A safety laser scanner of 0.6 kg looks out under each end of a pallet shuttle, and something has to hold it there level. The scanner body is 80 x 80 x 35 mm with a 50 mm high window on top, 70 mm across, and its beam leaves at the window's mid-height, 170 mm above the floor. From the scanner's upright axis, with y pointing out of the vehicle, its base has M5 threads at (±26, −22) and (0, 26) mm. The only support is a flat tray with its underside 200 mm above the floor and M5 threads at (±28, −74) mm. The view ahead and to both sides must stay free, the scanner must be adjustable for tilt, and nothing may hang lower than 80 mm. Running into an end buffer brings 10 m/s². Yearly need is 120, for a dusty indoor floor.

The beam height puts the scanner's base at 110 mm, so the scanner has to stand on something hung from the tray. I fold a Z from 4 mm S235, 80 mm wide. Its top flange is screwed to the tray from below, so the scanner comes off without opening anything above.

The upright web stands 52 mm behind the axis, 12 mm clear of the body, and leaves the view ahead and to both sides free. The shelf's top is at 100 mm. The 10 mm under the scanner gives room for nuts on three threaded studs, which set tilt both ways. Three points cannot rock.

Weight and stopping forces are only about 6 N each. The thickness is there so that the beam keeps its level: over a 2 m field, one degree of tilt moves it 35 mm. All holes are 5.5 mm. Black powder coating protects the steel.

The part in OpenSCAD (millimetres):

```openscad
// Scanner bracket. Screwed to a tray from below, so that a scanner comes off without opening anything above the tray.

$fn = 96;
eps = 0.01;

CLEAR = 5.5;  // M5
TRAY_Z = 200;
SCANNER = [80, 35, 70, 50];
SCANNER_STUDS = [[-26, -22], [26, -22], [0, 26]];
SCAN_Z = 170;
SCANNER_Z = SCAN_Z - SCANNER[1] - SCANNER[3] / 2;
SHELF_Z = SCANNER_Z - 10;
SHELF_T = 4;
SHELF_Y = [-87, -52, 40];
SCANNER_SCREWS = [for (s = [-1, 1]) [s * 28, -74]];

back = SHELF_Y[0];
web = SHELF_Y[1];
front = SHELF_Y[2];

function arc(centre, r, from, to, steps = $fn / 4) =
    [for (i = [0 : steps])
        let (a = from + (to - from) * i / steps)
        centre + r * [cos(a), sin(a)]];

// Holes down from a face at height z.
module holes(d, depth, z, points) {
    for (p = points)
        translate([p[0], p[1], z - depth - eps])
            cylinder(d = d, h = depth + 2 * eps);
}

// The section of a bent sheet: t is its thickness, r is the inside radius.
module folded(t, r) {
    low = [web + r, SHELF_Z + r];
    high = [web - t - r, TRAY_Z - t - r];
    polygon(concat(
        [[front, SHELF_Z]],
        arc(low, r, 270, 180),
        arc(high, r + t, 0, 90),
        [[back, TRAY_Z], [back, TRAY_Z - t]],
        arc(high, r, 90, 0),
        arc(low, r + t, 180, 270),
        [[front, SHELF_Z - t]]
    ));
}

module bracket() {
    difference() {
        rotate([90, 0, 90])
            linear_extrude(height = SCANNER[0], center = true)
                folded(SHELF_T, SHELF_T);
        holes(CLEAR, SHELF_T, TRAY_Z, SCANNER_SCREWS);
        holes(CLEAR, SHELF_T, SHELF_Z, SCANNER_STUDS);
    }
}

bracket();
```
